- Keeps the contacts of a car charging connector clean and dry in storage. It is pulled off and pushed on by hand at every charge.
- Datum: the front rim of the connector's nose.
- Nose: round with one flat, 62.3 mm across at the rim and widening 0.6° per side. The flat is 24.1 mm from the axis at the rim. A 70 mm collar begins 34 mm behind the rim.
- Three lock windows pierce the nose's wall, at both sides and opposite the flat, from 3.8 to 13.2 mm behind the rim. Water that gets into them reaches the contacts.
- The cap must not get lost: a rubber strap, 1.5 mm thick, ends in a 4.6 mm eye, 10.8 mm across outside.
- Car boot and outdoors, -10 to 40 °C, rain and dust, IP54.
- 30,000 a year.

The lock windows decide where this cap seals. A single rib near the rim would leave them open to water from behind, so one rib sits 2.4 mm behind the rim and two more at 17 and 24 mm, past the windows.

Each rib is 0.44 mm tight on the nose. Between ribs the cup stands about 0.35 mm clear, so only three narrow bands rub when it is pushed on. The cup is 30 mm deep and ends 4 mm short of the collar.

I mould it in TPE with 2 mm walls. The material is soft enough for the ribs to follow the flat as well as the round, and for the moulded cup to strip off its core over them.

A button on the back takes the strap. Its 7.5 mm head is pressed through the 4.6 mm eye, which then turns on a 4.5 mm neck. The neck is 1.7 mm long for a 1.5 mm strap.

The model, in CadQuery:

```python
"""Dust cap. A cup over the nose, with a button for the strap; two of its ribs seal behind the lock windows, one before them."""

from math import radians, sqrt, tan
import cadquery as cq

PLAY = 0.4
NOSE_R = 31.5
NOSE_FLAT = 24.5
TETHER_T = 1.5
CAP_DEPTH, CAP_T, CAP_RIB, CAP_RIBS = 30, 2, 0.8, (2.4, 17, 24)
BUTTON_D = 7.5
BUTTON_NECK = 4.5
BUTTON_H = 1.8


def peg(d, z0, z1, draft=0.6):
    """A round post or hole, d across at z0, that narrows toward z1."""
    high = abs(z1 - z0)
    return cq.Solid.makeCone(
        d / 2, d / 2 - high * tan(radians(draft)), high, cq.Vector(0, 0, z0), cq.Vector(0, 0, z1 - z0)
    )


def dee(r, flat, z):
    """The type 2 outline: a circle with a flat on top and rounded corners."""
    # centre of the right corner's rounding, and where it meets the circle
    y = flat - (r - 21)
    x = sqrt(21**2 - y**2)
    tx, ty = x * r / 21, y * r / 21
    return (
        cq.Workplane("XY", origin=(0, 0, z))
        .moveTo(x, flat)
        .lineTo(-x, flat)
        .tangentArcPoint((-tx, ty), relative=False)
        .threePointArc((0, -r), (tx, ty))
        .tangentArcPoint((x, flat), relative=False)
        .close()
    )


def dee_block(r, flat, z0, z1, draft=0.6):
    return dee(r, flat, z0).extrude(z1 - z0, taper=draft)


body = dee_block(NOSE_R + CAP_T, NOSE_FLAT + CAP_T, -CAP_T, CAP_DEPTH, -0.6)
body = body.faces("<Z").edges().fillet(1.5)

ribs = [(z + dz, out) for z in CAP_RIBS for dz, out in ((-1.2, 0), (-0.3, -CAP_RIB), (0.3, -CAP_RIB), (1.8, 0))]
rows = [(z, out + z * tan(radians(0.6))) for z, out in ((0, 0), *ribs, (CAP_DEPTH, 0))]
cavity = cq.Solid.makeLoft([dee(NOSE_R + out, NOSE_FLAT + out, z).val() for z, out in rows], True)
body = body.cut(cq.Workplane(obj=cavity))

under = -CAP_T - TETHER_T - PLAY / 2
result = (
    body
    .union(cq.Workplane(obj=peg(BUTTON_NECK, -CAP_T, under)))
    .union(cq.Workplane(obj=peg(BUTTON_D, under, under - BUTTON_H, 30)))
)
```
